The lower end of a telescopic drive shaft is an aluminium tube, and it has to be joined to a universal joint. Heights count upward from the joint's centre.

- Joint fork: hub from 15 to 28, bored 12.02 mm, with a 4 mm keyway that reaches 7.8 mm from the axis. A standard 4 x 4 x 10 key sits at 22.
- An M4 cap screw comes through the hub at 21, square to the key, and has to hold the fork on.
- Below 15 the joint's cross needs its room.
- Tube: 22 mm outside, 19 inside. Its end should lie no higher than 35, since the closed shaft must be short.
- Torque 8 N m peak; 340 N along the shaft, both ways.
- The joints at both ends of the shaft must be set in phase during assembly.
- 200 are needed each year.

A joint that can be turned to any angle before it sets suits the phasing, so the tube is bonded in. The pocket is 22.2 mm wide and 26 deep, which gives π x 22 x 26 = 1,800 mm² of glue. It sees 8,000 / (11 x 1,800) = 0.4 MPa from the torque and 0.2 from the pull.

At the other end a stub of 11.98 mm enters the fork and stops at 16, 1 mm clear of the cross's room. It has a keyseat 2.5 mm deep and an M4 thread straight across. I make the piece of C45, so that thread and keyseat don't wear loose.

The floor between stub and pocket is 3 mm thick, which puts the tube's end at 31. The outside is 25 mm, with a wall of 1.4 round the tube. It is turned in two chuckings, then milled and tapped.

The part in FreeCAD (millimetres):

```python
"""Tube collar. The lower joint's centre is the origin."""

import FreeCAD as App
import Part
from FreeCAD import Vector

LEAD_IN = 0.5
GLUE_GAP = 0.2  # on the diameter
SPINDLE_D = 12
YOKE_LENGTH = 28
YOKE_FLOOR = 15
YOKE_SCREW_Z = 21
STUB_TIP = YOKE_FLOOR + 1
KEY = 4
KEY_LENGTH = 10
KEY_DEPTH = 2.5
KEY_Z = 22
OUTER_D = 22
COLLAR_D = 25
COLLAR_LENGTH = 29
COLLAR_FLOOR = 3


def turned(points):
    """A solid of revolution about Z from (radius, height) corners."""
    corners = [Vector(x, 0, z) for x, z in points]
    profile = Part.Face(Part.makePolygon(corners + corners[:1]))
    return profile.revolve(Vector(0, 0, 0), Vector(0, 0, 1), 360)


STUB_R = SPINDLE_D / 2 - 0.01
KEY_SEAT = Vector(0, SPINDLE_D / 2 - KEY_DEPTH, KEY_Z)  # its floor, seen from the yoke that sits on the shaft
CROSS_THREAD = Vector(SPINDLE_D / 2, 0, YOKE_SCREW_Z)


def key_form(length=KEY_LENGTH, side=KEY):
    w, h = side / 2, (length - side) / 2
    a = KEY_SEAT + Vector(-w, 0, -h)
    b = KEY_SEAT + Vector(-w, 0, h)
    c = KEY_SEAT + Vector(w, 0, h)
    d = KEY_SEAT + Vector(w, 0, -h)
    form = Part.Wire([
        Part.LineSegment(a, b).toShape(),
        Part.Arc(b, KEY_SEAT + Vector(0, 0, length / 2), c).toShape(),
        Part.LineSegment(c, d).toShape(),
        Part.Arc(d, KEY_SEAT + Vector(0, 0, -length / 2), a).toShape(),
    ])
    return Part.Face(form).extrude(Vector(0, side, 0))


def stub_cuts():
    """The keyseat and the M4 cross thread of a 12 mm shaft end that carries this yoke."""
    return [key_form(), Part.makeCylinder(4 / 2, SPINDLE_D, CROSS_THREAD, Vector(-1, 0, 0))]


STUB = [(0, STUB_TIP), (STUB_R - LEAD_IN, STUB_TIP), (STUB_R, STUB_TIP + LEAD_IN), (STUB_R, YOKE_LENGTH)]  # a shaft end, seen from its yoke
TUBE_SEAT_R = (OUTER_D + GLUE_GAP) / 2

r, floor, top = COLLAR_D / 2, YOKE_LENGTH + COLLAR_FLOOR, YOKE_LENGTH + COLLAR_LENGTH
collar = turned([
    *STUB,
    (r - LEAD_IN, YOKE_LENGTH),
    (r, YOKE_LENGTH + LEAD_IN),
    (r, top),
    (TUBE_SEAT_R + 0.3, top),
    (TUBE_SEAT_R, top - 0.3),
    (TUBE_SEAT_R, floor),
    (0, floor),
])
for tool in stub_cuts():
    collar = collar.cut(tool)

result = collar.removeSplitter()
Part.show(result)
```
